Inside a soft arm runs a thin spine that lets each section lengthen and bend, but not twist. This part sits in a disc and connects the spine above to the spine below. 2,400 a year.

Datum: the disc's axis and mid-plane, z up. The disc is 5 mm thick, with a through slot 22.1 x 8.1 mm, long side on x, ends round. A steel bar, 6.2 mm wide on x and 2 mm thick, slides along z at x = +6.4. A 2 mm spring pin along y, at z = 3.5, runs in the bar's own slot and stops its stroke. Another such bar sometimes comes up through the slot at x = -6.4, and must pass freely.

Above, a fork with a 2.9 mm gap on x swings ±22.5° on a 2 mm pin along x, at z = 13.3. The pin is fixed in the fork. At full stroke the spine pulls with 267 N.

The part must guide one bar, leave room for another and carry a hinge, all in an 8 mm wide slot. That mix of a through slot, cross hole and thin tongue suits sintered PA12, which needs no mould and slides well on steel.

The body fills only the +x half of the seat and ends at x = -1.9. The passing bar's edge is at -3.3, so it has 1.4 mm. A shoulder rests on the disc, and the part is glued in.

The guide is 6.5 x 2.3 mm, 0.3 mm more than the bar each way, and 10 mm long to resist tilting. The stroke pin's hole is 1.95 mm, so the pin grips.

The tongue is 2.6 mm thick for the 2.9 mm fork, with a 2.7 mm running hole in a 5.6 mm eye. The hole is for a 2.5 mm pin: at 267 N a 2 mm pin would press on the tongue with 267 / (2 x 2.6) = 51 MPa, above nylon's strength of about 48, and stretch its hole. The thicker pin presses with 267 / (2.5 x 2.6) = 41 MPa, and the eye sees 267 / (2 x 1.45 x 2.6) = 35 MPa, both below it. The fork's designer is asked for this 2.5 mm pin, in holes of 2.45 mm so that they grip it. The last fork, at the arm's tip, gets the same pin, so the tongue there needs a 2.7 mm hole too, which is asked of its designer.

CAD program (FreeCAD, mm):

```python
"""Yoke. Fills half of a disc's seat, and guides a link; the next link draws in beside it."""

import math
import FreeCAD as App
import Part
from FreeCAD import Vector

BEND_R = 102
SECTIONS = 8
ARC = 180 / SECTIONS
KNEE = BEND_R * math.tan(math.radians(ARC / 2))  # from a disc to where its section bends
CUFF = 2.5
DISC_WALL = 1.5
SPINE_T = 2
SPINE_W = 6.2
SPINE_X = 6.4
SPINE_EYE = 2.8
SPINE_PIN = 2
SIDE_PIN = 2.5  # the fork's pin; one of 2 would stretch its hole in the tongue
SPINE_PLAY = 0.3
SPINE_PRESS = 0.05
SPINE_STOP_Z = 3.5
CROSS_DROP = 7
TONGUE_T = 2.6
YOKE_SEAT = (22, 8)
YOKE_Z = (-3, 7)
YOKE_BACK = 1.9


def block(x0, x1, y0, y1, z0, z1):
    return Part.makeBox(x1 - x0, y1 - y0, z1 - z0, Vector(x0, y0, z0))


def rod(at, along, d, length):
    return Part.makeCylinder(d / 2, length, Vector(*at), Vector(*along))


SIDE_PIN_Z = KNEE - CROSS_DROP  # over a section's far disc
RUNNING_EYE, TIGHT_EYE = SIDE_PIN + 0.2, SPINE_PIN - SPINE_PRESS


def round_ended(a, b, tip, c, d):
    """A face with straight sides a-b and c-d, and a round end from b over tip to c."""
    return Part.Face(Part.Wire([
        Part.LineSegment(a, b).toShape(),
        Part.Arc(b, tip, c).toShape(),
        Part.LineSegment(c, d).toShape(),
        Part.LineSegment(d, a).toShape(),
    ]))


def yoke_seat():
    """The part of the seat's slot in front of the yoke's back."""
    r = width / 2
    x = length / 2 - r
    face = round_ended(
        Vector(-YOKE_BACK, -r, low),
        Vector(x, -r, low),
        Vector(x + r, 0, low),
        Vector(x, r, low),
        Vector(-YOKE_BACK, r, low),
    )
    return face.extrude(Vector(0, 0, high - low))


def tongue(foot):
    """The eye for the lower fork of a cross, on a web that stands at height foot."""
    x = -TONGUE_T / 2
    face = round_ended(
        Vector(x, SPINE_EYE, foot),
        Vector(x, SPINE_EYE, SIDE_PIN_Z),
        Vector(x, 0, SIDE_PIN_Z + SPINE_EYE),
        Vector(x, -SPINE_EYE, SIDE_PIN_Z),
        Vector(x, -SPINE_EYE, foot),
    )
    web = face.extrude(Vector(TONGUE_T, 0, 0))
    return web.cut(rod((x - 1, 0, SIDE_PIN_Z), (1, 0, 0), RUNNING_EYE, TONGUE_T + 2))


(length, width), (low, high) = YOKE_SEAT, YOKE_Z
part = yoke_seat()
part = part.fuse(
    block(-YOKE_BACK, 2 * YOKE_BACK, -width / 2 - DISC_WALL, width / 2 + DISC_WALL, CUFF, high)  # shoulder
)
part = part.fuse(tongue(high)).removeSplitter()

slot_w, slot_t = SPINE_W + SPINE_PLAY, SPINE_T + SPINE_PLAY
part = part.cut(
    block(SPINE_X - slot_w / 2, SPINE_X + slot_w / 2, -slot_t / 2, slot_t / 2, low, high)
)
part = part.cut(rod((SPINE_X, -width / 2 - 1, SPINE_STOP_Z), (0, 1, 0), TIGHT_EYE, width + 2))

result = part.removeSplitter()
Part.show(result)
```
